A housing is needed for the wheel bearings on the side of a small off-road vehicle, 1,200 a year. From the tub's side outward, it mounts on a plate 5 mm thick that has a centring seat 27 mm across and 1.8 mm deep. Four M4 studs stand 24.2 mm fore and aft and 14 mm above and below the axle, and end at 17 mm. Two sealed bearings of 20 x 32 x 7 mm lie at 9.5 to 16.5 and 22.5 to 29.5 mm, with one spacer between their outer rings and one between their inner rings. Inboard of the first turns a 23.5 mm coupling. A 30 mm hub boss turns from 32.5 mm outward, and bolt heads sweep past at 35.2 mm, from a radius of 18 mm. The deck's top is 32.5 mm above the axle. One wheel, 44 mm out, may catch 314 N. Mud and water reach it.

The two bearings must share one axis, so a single bore of 32 mm H7 holds both, finished in one cut. They stop on a shoulder with a 28.5 mm bore, which touches only the outer ring. A circlip groove, 33.7 x 1.3 mm, closes the other end. Toward the plate the bore narrows to 24.5 mm and clears the coupling by 0.5 mm.

The barrel is 40 mm across and ends at 34.5 mm. It covers the first 2 mm of the hub boss with a 1 mm gap that keeps coarse grit off the bearing, and clears the bolt heads by 0.7 mm. Fine grit and water still pass the gap, so the bearing's own seal must stop them.

The flange is 68 mm across to hold the studs. A full circle would rise 34 mm, above the deck, so it has flats 43 mm apart. The worst load pulls each lower stud with 314 x 39 / 35.5 / 2 = 172 N. A 1.5 mm spigot centres it. 6061 is stiff enough at this load, light and quick to turn; anodising resists the wet.

The part in FreeCAD (millimetres):

```python
"""Carrier."""

import math
import FreeCAD as App
import Part
from FreeCAD import Vector

M2 = 2
M2_5 = 2.5
M3 = 3
M4 = 4
CLEAR = {M2: 2.4, M2_5: 2.9, M3: 3.4, M4: 4.5}
FLANGE_D, FLANGE_FLATS, FLANGE_T, MOTOR_PLATE_T = 68, 43, 5, 5
FLANGE_PCD, FLANGE_ANGLE = 56, 30
FLANGE_HOLES = [(a * FLANGE_PCD / 2 * math.cos(math.radians(FLANGE_ANGLE)), b * FLANGE_PCD / 2 * math.sin(math.radians(FLANGE_ANGLE))) for a in (-1, 1) for b in (-1, 1)]
CARRIER_D, CARRIER_END, CARRIER_EDGE = 40, 34.5, 2.5
SPIGOT_SEAT = 27
SPIGOT_H = 1.5
SPIGOT_BORE = 24.5
SHOULDER_BORE = 28.5
PILOT_PLAY, PILOT_LEAD_IN = 0.04, 0.3
BEARING_OD = 32
BEARING_W = 7
BEARING_1, SPACER_L = 9.5, 6
BEARING_2 = BEARING_1 + BEARING_W + SPACER_L
BEARING_END = BEARING_2 + BEARING_W
CIRCLIP_GROOVE = 33.7
CIRCLIP_SLOT = 1.3
LEAD_IN = 0.5


def turned(outline):
    """A solid of revolution about z, from its half section as (radius, z)."""
    points = [Vector(0, r, z) for r, z in outline]
    face = Part.Face(Part.makePolygon(points + points[:1]))
    return face.revolve(Vector(0, 0, 0), Vector(0, 0, 1), 360)


SPIGOT_D, SPIGOT_END, FLANGE_TOP = SPIGOT_SEAT - PILOT_PLAY, MOTOR_PLATE_T - SPIGOT_H, MOTOR_PLATE_T + FLANGE_T
CARRIER_OUTSIDE = [
    (SPIGOT_D / 2 - PILOT_LEAD_IN, SPIGOT_END), (SPIGOT_D / 2, SPIGOT_END + PILOT_LEAD_IN), (SPIGOT_D / 2, MOTOR_PLATE_T), (FLANGE_D / 2, MOTOR_PLATE_T),
    (FLANGE_D / 2, FLANGE_TOP), (CARRIER_D / 2 + 1, FLANGE_TOP), (CARRIER_D / 2, FLANGE_TOP + 1), (CARRIER_D / 2, CARRIER_END),
]
CARRIER_INSIDE = [
    (BEARING_OD / 2 + LEAD_IN, CARRIER_END), (BEARING_OD / 2, CARRIER_END - LEAD_IN), (BEARING_OD / 2, BEARING_1),
    (SHOULDER_BORE / 2, BEARING_1), (SPIGOT_BORE / 2, BEARING_1 - 2), (SPIGOT_BORE / 2, SPIGOT_END),
]

carrier = turned(CARRIER_OUTSIDE + CARRIER_INSIDE)
rim = [
    e for e in carrier.Edges
    if isinstance(e.Curve, Part.Circle)
    and abs(e.Curve.Center.z - CARRIER_END) < 1e-4
    and abs(e.Curve.Radius - CARRIER_D / 2) < 1e-4
]
carrier = carrier.makeFillet(CARRIER_EDGE, rim)
carrier = carrier.cut(Part.makeCylinder(CIRCLIP_GROOVE / 2, CIRCLIP_SLOT, Vector(0, 0, BEARING_END)))
carrier = carrier.common(Part.makeBox(2 * FLANGE_D, FLANGE_FLATS, 4 * CARRIER_END, Vector(-FLANGE_D, -FLANGE_FLATS / 2, -2 * CARRIER_END)))
for x, y in FLANGE_HOLES:
    carrier = carrier.cut(Part.makeCylinder(CLEAR[M4] / 2, CARRIER_END, Vector(x, y, 0)))

result = carrier
Part.show(result)
```
